At each end of a robot's shoulder range, a block on the swinging lower arm meets a cast iron lobe, and this piece lies between them to soften the contact. Its centre is 210 mm from the shoulder axis and 22 mm from one end of a flat seat that is 48 mm long parallel to the axis and free from 188 to 229 mm in radius. The seat's ends are rounded by 3 mm and its outer edge by 4 mm, and the arm must touch the piece 26 mm in front of the seat. Most contacts are slow ones during setting up, but a runaway at 110°/s brings 2.6 kJ from the payload alone; grease and oil mist are about, and 3,000 a year are needed.

NBR stands the grease, and a moulded block is the cheapest cushion at this number. I fill most of the seat with 44 × 34 mm, and the contact point sets the height at 26 mm. At one end and on the outside the block reaches up to 3 mm over the seat's rounded edges, which rubber bears. The sides taper by 3° so that the block leaves its mould.

One M8 screw holds it, through a headed steel sleeve that takes the clamping force past the rubber. The moulded hole is stepped for this: 11 mm wide up to a seat at 8 mm, then 18 mm wide to the top. The screw's head ends 8.5 mm below the contact face, and that is the free stroke.

This suits slow contact only. A block of under 40 cm³ can't absorb 2.6 kJ. In a full-speed runaway it is squeezed down to the screw, and the arm strikes metal. That case needs a separate stop that yields.

The model, in OpenSCAD:

```openscad
// Buffer.

$fn = 96;

BUFFER_SIZE = [44, 34, 26];
corner = 4;
taper = 3;
seat = 8;

length = BUFFER_SIZE[0];
width = BUFFER_SIZE[1];
high = BUFFER_SIZE[2];

module block() {
    hull()
        for (x = [-1, 1], y = [-1, 1])
            translate([x * (length / 2 - corner), y * (width / 2 - corner), 0])
                cylinder(h = high, r1 = corner, r2 = corner - high * tan(taper));
}

// Revolves a profile [radius, height] about the z axis.
module barrel(profile) {
    rotate_extrude()
        polygon(profile);
}

difference() {
    block();
    barrel([[0, -1], [5.5, -1], [5.7, seat], [9, seat], [9.4, high + 1], [0, high + 1]]);
}
```
